Each arm of a two-armed robot hangs by its first joint on a carrier at the side of the chest. From the joint's axis and seat face: an 88 mm housing passes through the carrier, held by eight M4 screws on a 102 mm circle that reach 9.5 mm in, and clocked by a 3 mm pin on that circle, toward the front. Level plates lie 58 mm above and below, with M6 screws 33 mm ahead of the axis and 45 and 95 mm behind it; the lower plate has 6 mm dowels at 0 and 70 mm behind, standing 6 mm proud. A brace 58 mm ahead takes M6 screws at ±32 mm height, and a rear cover 142.5 mm behind takes M4 at ±35 mm. All these edge fixings lie 12 mm inside the seat face. The drive peaks at 157 N m and the loaded arm's weight adds 80 N m. We need 100 a year, for left and right sides.

The joint's seat, bore and edge fixings must agree with each other, so I mill the carrier from 6061-T6 plate. The fixings lie 12 mm inside the seat face; a 24 mm plate puts them in the middle of its edges.

The 88 mm bore leaves only 14 mm of metal above and below the axis. An M6 thread with its drill depth needs 14.5 mm and would break through, so only a dowel hole, 7 mm deep plus its point, sits there. The M6 threads stand where the bore has curved away.

Both the top and bottom edges get dowel holes. Turned over, the same piece then serves the other arm.

Behind the joint the plate only has to reach the rear cover, so a 60 x 64 mm window lightens it. That leaves 18 mm of metal beside the bore and 26 mm above and below, deeper than the threads there. The module's M4 holes are threaded 11 mm deep for 9.5 mm of screw.

The part in CadQuery (millimetres):

```python
"""Arm base. Origin: the seat of the first module; x points to the robot's back."""

import math
import cadquery as cq

SHOULDER_X = 285
WALL = 2.5
PITCH = {4: 0.7, 6: 1}
TIGHT = 0.02  # interference of a dowel
SLIP = 0.02  # play of a dowel or a bearing's outer ring in its hole


def tapped(part, points, d, depth):
    """A tapped hole at each point of the workplane; it is drilled two pitches deeper."""
    part = part.pushPoints(points).hole(d, depth)
    return part.pushPoints(points).hole(d - PITCH[d], depth + 2 * PITCH[d])


def reamed(part, points, d, depth):
    """A blind dowel hole; its drill goes deeper than the reamer."""
    part = part.pushPoints(points).hole(d, depth)
    return part.pushPoints(points).hole(round(d) - 0.2, depth + 1)


def circle_of(d, angles):
    return [(d / 2 * math.cos(math.radians(a)), d / 2 * math.sin(math.radians(a))) for a in angles]


def both(v):
    return (-v, v)


SHIELD = 3  # thickness of the bearing shield
DOWEL = 3
DOWEL_SUNK = 3.5
CLOCK_ANGLE = 270

# the large module
BOLT_CIRCLE, BOLTS, SCREW = 102, 12, 4
FLANGE, BRIM = 6, 3
RACE = 18.5  # height of the crossed roller bearing's outer ring
MODULE_SCREW = 40  # length of the screws, module to link
BODY = 88
RACE_TOP = FLANGE + SHIELD + BRIM + RACE
ANGLES = [(k + 0.5) * 360 / BOLTS for k in range(BOLTS)]
OWN_ANGLES = ANGLES[1::3]
LINK_ANGLES = [a for a in ANGLES if a not in OWN_ANGLES]

SEAT_J1 = -141  # along the joint's axis
CLOCK = -90  # turns the board's outer socket toward the incoming wires

CHEST_BACK = 145
BASE_X, BASE_HALF = (120, SHOULDER_X + SEAT_J1), 58  # the arm bases
BASE_SCREWS, BACK_SCREWS = (-33, 45, 95), both(35)
BASE_MIDDLE = sum(BASE_X) / 2
FRAME_DOWEL, FRAME_DOWEL_SUNK, BASE_DOWELS = 6, 6, (0, 70)  # two dowels locate each arm base and each mast flange
WEB_SCREWS = both(32)
BACK_WALL = CHEST_BACK - WALL

thick = BASE_X[1] - BASE_X[0]
z = BASE_MIDDLE - BASE_X[1]

# plate with its window
window = (
    cq.Workplane("XY", origin=(92, 0, -thick))
    .box(60, 64, thick, centered=(True, True, False))
    .edges("|Z")
    .fillet(12)
)
base = (
    cq.Workplane("XY", origin=(-BASE_HALF, 0, -thick))
    .box(BASE_HALF + BACK_WALL, 2 * BASE_HALF, thick, centered=(False, True, False))
    .edges("|Z and <X")
    .fillet(16)
    .cut(window)
)

# the bore with a lead-in, the tapped bolt circle and the dowel hole that take a module
top = cq.Workplane("XY")
base = base.copyWorkplane(top).pushPoints([(0, 0)]).hole(BODY)
base = (
    base.faces(">Z")
    .edges("%CIRCLE")
    .edges(cq.selectors.RadiusNthSelector(-1))
    .chamfer(0.5)
)
base = tapped(
    base.copyWorkplane(top),
    circle_of(BOLT_CIRCLE, [a + CLOCK for a in LINK_ANGLES]),
    SCREW,
    MODULE_SCREW - RACE_TOP + 1.5,
)
base = reamed(
    base.copyWorkplane(top),
    circle_of(BOLT_CIRCLE, [CLOCK_ANGLE + CLOCK]),
    DOWEL - TIGHT,
    DOWEL_SUNK,
)

# threads for the two plates, the web and the back shell
for side in (-1, 1):
    edge = cq.Workplane(cq.Plane(origin=(0, side * BASE_HALF, z), xDir=(1, 0, 0), normal=(0, side, 0)))
    base = tapped(base.copyWorkplane(edge), [(x, 0) for x in BASE_SCREWS], 6, 12.5)
front = cq.Workplane(cq.Plane(origin=(-BASE_HALF, 0, z), xDir=(0, 1, 0), normal=(-1, 0, 0)))
base = tapped(base.copyWorkplane(front), [(y, 0) for y in WEB_SCREWS], 6, 11)
back = cq.Workplane(cq.Plane(origin=(BACK_WALL, 0, z), xDir=(0, 1, 0), normal=(1, 0, 0)))
base = tapped(base.copyWorkplane(back), [(y, 0) for y in BACK_SCREWS], 4, 9)

# dowel holes in both edges, as one base serves either side
dowel_hole = (
    cq.Workplane("XY")
    .polyline([
        (0, 0),
        ((FRAME_DOWEL + SLIP) / 2, 0),
        ((FRAME_DOWEL + SLIP) / 2, -FRAME_DOWEL_SUNK - 1),
        (FRAME_DOWEL / 2 - 0.1, -FRAME_DOWEL_SUNK - 1),
        (0, -FRAME_DOWEL_SUNK - 1 - 0.3 * FRAME_DOWEL),  # drill point
    ])
    .close()
    .revolve(360, (0, 0), (0, 1))
)
for x in BASE_DOWELS:
    hole = dowel_hole.translate((x, BASE_HALF, z))
    base = base.cut(hole).cut(hole.mirror("XZ"))

result = base
```
